- Removable counterweight for a lifter, hung on two 35 mm rods 360 mm apart, one behind the other. Datum: front rod's axis.
- Seven hang side by side on each flank of the tail; each stack has 155 mm for them at nominal thickness, and a spacer on each rod is sawn to suit what paint and rolling add.
- As heavy as the space allows, yet liftable by two people with a hand in each end of one grip.
- Ahead: a wall leaning 14°, 124 mm away at rod height.
- Below the rear: a steering plate of 370 mm diameter turns about a point 250 mm behind the datum; a fixed stop above it reaches up to 142 mm below the rods.
- Above: a tiller sweeps 137 mm over the rods, and its cable hangs to about 98 mm over them.
- Behind: the tail ends 455 mm from the datum, and the tow loop on it 515 mm.
- Keep 250 mm off the ground, which is 530 mm below.
- 840 a year, outdoors.

Only mass matters here, so the cheapest plate does: S235, 22 mm thick, laser-cut and painted. Seven take 154 mm; paint and rolling can add up to about 8 mm, which the spacers take up.

The outline fills the free space. The front edge leans with the wall. The top edge is 90 mm over the rods, just under the tiller's cable, and the rear edge is 12 mm behind the tail's end, so the tow loop stays free. Over the steering gear the lower edge is 137 mm below the rods, 5 mm above the fixed stop. Ahead of the turning plate there is room for more steel, so a leg goes down to 265 mm. It ends 55 mm behind the front rod, and the turning plate begins at 65.

That gives about 142,500 mm² × 22 mm, or 24.6 kg. The two rod holes are 36 mm, so a painted plate still slides on. The slot near the top edge is 250 x 40 mm, for two people: a gloved hand is about 110 mm wide, so two need 220 mm. A slot of 155 x 26 mm would leave the plate 1 kg heavier, but be 65 mm too short. The slot's middle is 145 mm behind the datum, over the plate's centre of mass, so the plate hangs level; from a grip 29 mm further back it would hang nose down. All corners are rounded 18 mm for handling.

CAD program (build123d, mm):

```python
"""Inner weight. x runs rearward and y is the height above the ground; the datum, the front rod's axis, is at (1395, 530)."""

from math import cos, radians, sin, tan
from build123d import *

PIVOT, LEAN = (1525, 1155), 14
COLUMN_W = 95
TAIL_Z = 530
RODS = (1395, 1755)
ROD_D = 35
WEIGHT_T, WEIGHT_TOP, WEIGHT_END, WEIGHT_GAP = 22, 620, 1862, 28
INNER_WEIGHT_Z = 393
OUTER_WEIGHT_Z = 265
INNER_LEG_X = 1450  # rear edge of the leg, which goes down ahead of the steering plate


def column_x(z, offset):
    """Where a line that leans as the wall does, offset squarely behind the one through PIVOT, is at height z."""
    return PIVOT[0] - (PIVOT[1] - z) * tan(radians(LEAN)) + offset / cos(radians(LEAN))


def outline(*corners):
    """A face through corners (x, y) or (x, y, radius)."""
    points, ends = [Vector(c[0], c[1]) for c in corners], []
    for i, (corner, p) in enumerate(zip(corners, points)):
        back, on = (points[i - 1] - p).normalized(), (points[(i + 1) % len(points)] - p).normalized()
        half, r = radians(back.get_angle(on)) / 2, corner[2] if len(corner) > 2 else 0
        ends.append((p + back * (r / tan(half)), p + (back + on).normalized() * (r / sin(half) - r), p + on * (r / tan(half))) if r else (p,))
    edges = [Edge.make_three_point_arc(*e) for e in ends if len(e) > 1]
    edges += [Edge.make_line(a[-1], b[0]) for a, b in zip(ends, ends[1:] + ends) if (a[-1] - b[0]).length > 1e-6]
    face = Face(Wire.combine(edges)[0])
    return face if face.normal_at().Z > 0 else -face


def holes(d, *points):
    """Round holes in the sketch."""
    with Locations(*points):
        Circle(d / 2, mode=Mode.SUBTRACT)


def weight(*foot):
    """A ballast plate; foot: the corners of its lower edge, behind the front one."""
    front = -COLUMN_W + WEIGHT_GAP
    corners = [(column_x(OUTER_WEIGHT_Z, front), OUTER_WEIGHT_Z), *foot, (WEIGHT_END, WEIGHT_TOP), (column_x(WEIGHT_TOP, front), WEIGHT_TOP)]
    with BuildPart() as part:
        with BuildSketch():
            add(outline(*[(x, z, 18) for x, z in corners]))
            holes(ROD_D + 1, *[(x, TAIL_Z) for x in RODS])
            with Locations((1540, WEIGHT_TOP - 35)):  # over the centre of mass
                SlotOverall(250, 40, mode=Mode.SUBTRACT)  # takes two gloved hands
        extrude(amount=WEIGHT_T)
    return part.part


result = weight((INNER_LEG_X, OUTER_WEIGHT_Z), (INNER_LEG_X, INNER_WEIGHT_Z), (WEIGHT_END, INNER_WEIGHT_Z))
```
